Back shell of a hand remote for a child, holding two AA cells and a circuit board.

Datum: middle of the joint with the front shell; x to the right, y away from the child, depth toward the back.

- Front shell: same outline, 119 mm wide, y −49.5 to 47.5, with an aerial stub to y 65. Its 5.4 mm bosses at (±48, 27) and (±43, −37) reach 1.2 mm deep; 2.6 × 8 mm screws enter from the back.
- Board: rests 2 mm above the joint, held by 2.6 × 8 mm screws at (±35, −3) and (±13, 24).
- Cells: 14.5 × 50.5 mm, along x, at y −25.3 and −10.3. Contact plates 0.4 mm thick stand at x ±28, each with a 3 mm wide solder tab that reaches past the joint.
- Door: 1.5 mm thick, flush; a 6 mm tongue that reaches x 32 and an 8 mm ear at x −35, 3.8 mm deep, both at y −17.8. Its M2.5 screw needs a metal thread.
- Drops onto hard floors.
- 100,000 a year.

The cells set the thickness. A 1.2 mm bay roof, a 14.5 mm cell with 0.3 mm of play and the 1.5 mm door add up to 17.5 mm, and the shell is exactly that deep.

The bay opens through the back and is cored straight from the mould, so no slide is needed. Slots in its roof let the contacts' solder tabs through. A ledge 0.85 mm wide at each end carries the door. A slot takes its tongue, and a round recess with a boss behind it takes the ear. The boss holds a brass insert, set from inside behind a 2.8 mm floor, so the door's screw cannot pull it out.

Four screw wells nest the front shell's bosses and hide the screw heads. Four posts lift the board 2 mm above the joint, clear of the bay's roof. Left solid for the 11 mm below their pilot holes, they would be 5.8 mm thick where they meet the 1.4 mm back, which would show sink marks. Pilot holes that ran on to the back would still leave walls of (5.8 − 2.05) / 2 = 1.9 mm there. So each post is also cored from the back, by a blind hole that ends 6.9 mm below the joint, 3.2 mm wide there and with the post's own 0.6° draft. That leaves walls of (5.6 − 3.2) / 2 = 1.2 mm and 1.4 mm under the pilot hole, which stays 5.5 mm deep; four small holes show in the back.

ABS is tough, though drops on its 1.4 mm walls are to be tested, and injection moulding suits the volume. The edges step inward toward the back for small hands.

CAD program (FreeCAD, mm):

```python
"""Remote bottom. Drawn with its depth along +Z from the joint, then mirrored: the finished back faces -Z."""

import math
import FreeCAD as App
import Part
from FreeCAD import Vector

WALL = 1.4
RIB = 1.2
RIB_DRAFT = 0.6
PLAY = 0.2                                   # on the diameter, between a front shell's boss and its nest
PILOT_D = 2.05
CLEAR_D = 2.9
WELL_D = 5.6
BOSS_D, WELL_BOSS_D, NEST, SEAT = 5.4, 8.2, 1.2, 3
INSERT_D, INSERT_L, INSERT_FLOOR = 3.5, 4, 2.8       # the brass insert for the door's screw is set from inside, behind a floor
DOOR_T = 1.5
DOOR_EAR = 3.8
LEDGE = 1
TONGUE_W = 6
TONGUE_L = 3
REMOTE_BOTTOM = 17.5
REMOTE_EDGE = [(0, 47.5), (16, 45.5), (28, 38), (44, 35.8), (59, 32.5), (56, 23), (55.5, 13), (59.5, -18), (52, -47),
               (44, -49.5), (34, -44), (17, -45.5), (0, -47.5)]      # arcs: corner, middle, corner
AERIAL_TO = 65
REMOTE_SCREWS = [(48, 27), (-48, 27), (43, -37), (-43, -37)]
REMOTE_BOARD_Z = 2
REMOTE_BOARD_SCREWS = [(35, -3), (-35, -3), (13, 24), (-13, 24)]
POST_PILOT, POST_CORE_D = 5.5, 3.2           # depth of the pilot holes in the board's posts; width of the cores behind them
AA_BAY = (28, -33, -2.6, -17.8)
AA_DOOR_SCREW = (-35, -17.8)
AA_Y = (-25.3, -10.3)


def sin(a):
    return math.sin(math.radians(a))


def cos(a):
    return math.cos(math.radians(a))


def tan(a):
    return math.tan(math.radians(a))


def polar(r, a):
    return r * cos(a), r * sin(a)


def bearing(p, q):
    return math.degrees(math.atan2(q[1] - p[1], q[0] - p[0]))


def post(x, y, tip, root, d, draft=RIB_DRAFT):
    """A boss or cored hole along Z: d at its tip, growing toward its root."""
    high, at, way = abs(root - tip), Vector(x, y, tip), Vector(0, 0, root - tip)
    if draft:
        return Part.makeCone(d / 2, d / 2 + high * tan(draft), high, at, way)
    return Part.makeCylinder(d / 2, high, at, way)


def grown(points, by):
    """A polygon with each side moved outward."""
    hand = math.copysign(1, sum(p[0] * q[1] - q[0] * p[1] for p, q in zip(points, points[1:] + points[:1])))
    out = []
    for before, p, after in zip(points[-1:] + points[:-1], points, points[1:] + points[:1]):
        m, n = polar(hand, bearing(before, p) - 90), polar(hand, bearing(p, after) - 90)
        f = by / (1 + m[0] * n[0] + m[1] * n[1])
        out.append((p[0] + f * (m[0] + n[0]), p[1] + f * (m[1] + n[1])))
    return out


def between(points, z, others, other_z):
    """The flat-sided solid between two outlines whose sides are parallel."""
    top, foot = [Vector(*p, z) for p in points], [Vector(*p, other_z) for p in others]
    sides = [[top[k - 1], top[k], foot[k], foot[k - 1]] for k in range(len(top))]
    faces = [Part.Face(Part.makePolygon(corners + corners[:1])) for corners in (top, foot, *sides)]
    return Part.Solid(Part.Shell(faces))


def pad(points, tip, root, draft=RIB_DRAFT):
    """A flat-sided pad or pocket along Z: the outline at its tip, growing toward its root."""
    return between(points, tip, grown(points, abs(root - tip) * tan(draft)), root)


def rib(x0, x1, y0, y1, tip, root, draft=RIB_DRAFT):
    return pad([(x0, y0), (x1, y0), (x1, y1), (x0, y1)], tip, root, draft)


def turned(profile):
    """A solid of revolution about Y from (radius, place along the axis)."""
    points = [Vector(0, h, -r) for r, h in profile]
    face = Part.Face(Part.makePolygon(points + points[:1]))
    return face.revolve(Vector(0, 0, 0), Vector(0, 1, 0), 360)


def upper(solid):
    return solid.common(Part.makeBox(200, 200, 100, Vector(-100, -100, 0)))


def screw_wells(places, roof):
    """The mates of the front shell's screw bosses, and their nests, clearance holes and wells."""
    holes = [h for x, y in places for h in (post(x, y, NEST, -1, BOSS_D + PLAY), post(x, y, 0, SEAT, CLEAR_D, 0), post(x, y, SEAT, roof, WELL_D))]
    return [post(x, y, 0, roof, WELL_BOSS_D) for x, y in places], holes


def within(solids, skin):
    return [s for solid in solids for s in solid.common(skin).Solids]


def bay_parts(bay, screw, floor):
    """A cell bay that opens through the floor: its block with the boss for the door screw's insert, and what is cored out of it."""
    (half, y0, y1, tongue), (x, y), seat, ear, out = bay, screw, floor - DOOR_T, floor - DOOR_EAR, floor + 6
    brass = ear - INSERT_FLOOR
    block = [rib(-half - LEDGE - RIB, half + LEDGE + RIB, y0 - RIB, y1 + RIB, 0, out), post(x, y, ear - RIB, out, WELL_BOSS_D + 2.8), post(x, y, brass - INSERT_L, out, 2 * INSERT_D + PLAY)]
    rooms = [rib(-half, half, y0, y1, RIB, out), rib(-half - LEDGE, half + LEDGE, y0 - 0.25, y1 + 0.25, seat, out, 0.5), post(x, y, ear, out, WELL_BOSS_D + 0.4),
             rib(x, -half, y - 2.8, y + 2.8, seat, out), post(x, y, ear, brass, CLEAR_D, 0), post(x, y, brass, brass - INSERT_L, INSERT_D - 0.04, 0),
             rib(half - 0.5, half + 2 * TONGUE_L, tongue - TONGUE_W / 2 - 0.4, tongue + TONGUE_W / 2 + 0.4, floor - WALL, -1)]      # for the door's tongue
    return block, rooms


def remote_outline(inset, z):
    points = grown(REMOTE_EDGE + [(-x, y) for x, y in reversed(REMOTE_EDGE[1:-1])], -inset)
    ring = [Vector(x, y, z) for x, y in points + points[:1]]
    return Part.Wire([Part.Arc(*ring[k:k + 3]).toShape() for k in range(0, len(points), 2)])


def remote_skin(high, inset):
    tiers = [(0, 0), (0.3, high - 6), (1.6, high - 2.2), (4.2, high)]
    outlines = [remote_outline(back + inset * f, z - inset * g) for (back, z), f, g in zip(tiers, (1, 1, 0.8, 0.35), (0, 0.2, 0.7, 1))]
    body = Part.makeLoft(outlines, True, True)
    aerial = upper(turned([(0, 40), (5 - inset, 40), (3 - inset, AERIAL_TO - 2), (2 - inset * 0.8, AERIAL_TO - 0.5 - inset), (0, AERIAL_TO - inset)]))
    return body.fuse(aerial).removeSplitter()


roof = REMOTE_BOTTOM - WALL / 2
bosses, wells = screw_wells(REMOTE_SCREWS, REMOTE_BOTTOM + 1)
block, rooms = bay_parts(AA_BAY, AA_DOOR_SCREW, REMOTE_BOTTOM)      # for two AA cells
posts = [post(x, y, -REMOTE_BOARD_Z, roof, BOSS_D) for x, y in REMOTE_BOARD_SCREWS]
cores = [post(x, y, POST_PILOT + WALL, REMOTE_BOTTOM + 1, POST_CORE_D) for x, y in REMOTE_BOARD_SCREWS]      # blind, from the back, against sink marks
slots = [rib(s * (AA_BAY[0] - 1.1), s * AA_BAY[0], y - 1.55, y + 1.55, -1, 2, 0) for s in (1, -1) for y in AA_Y]
pilots = [post(x, y, -REMOTE_BOARD_Z, POST_PILOT, PILOT_D, 0) for x, y in REMOTE_BOARD_SCREWS]

shell = remote_skin(REMOTE_BOTTOM, 0).cut(remote_skin(REMOTE_BOTTOM, WALL))
shell = shell.fuse(within(bosses + block, remote_skin(REMOTE_BOTTOM, WALL / 2)) + posts).removeSplitter()
shell = shell.cut(wells + rooms + slots + cores + pilots).removeSplitter()

result = shell.mirror(Vector(0, 0, 0), Vector(0, 0, 1))
Part.show(result)
```
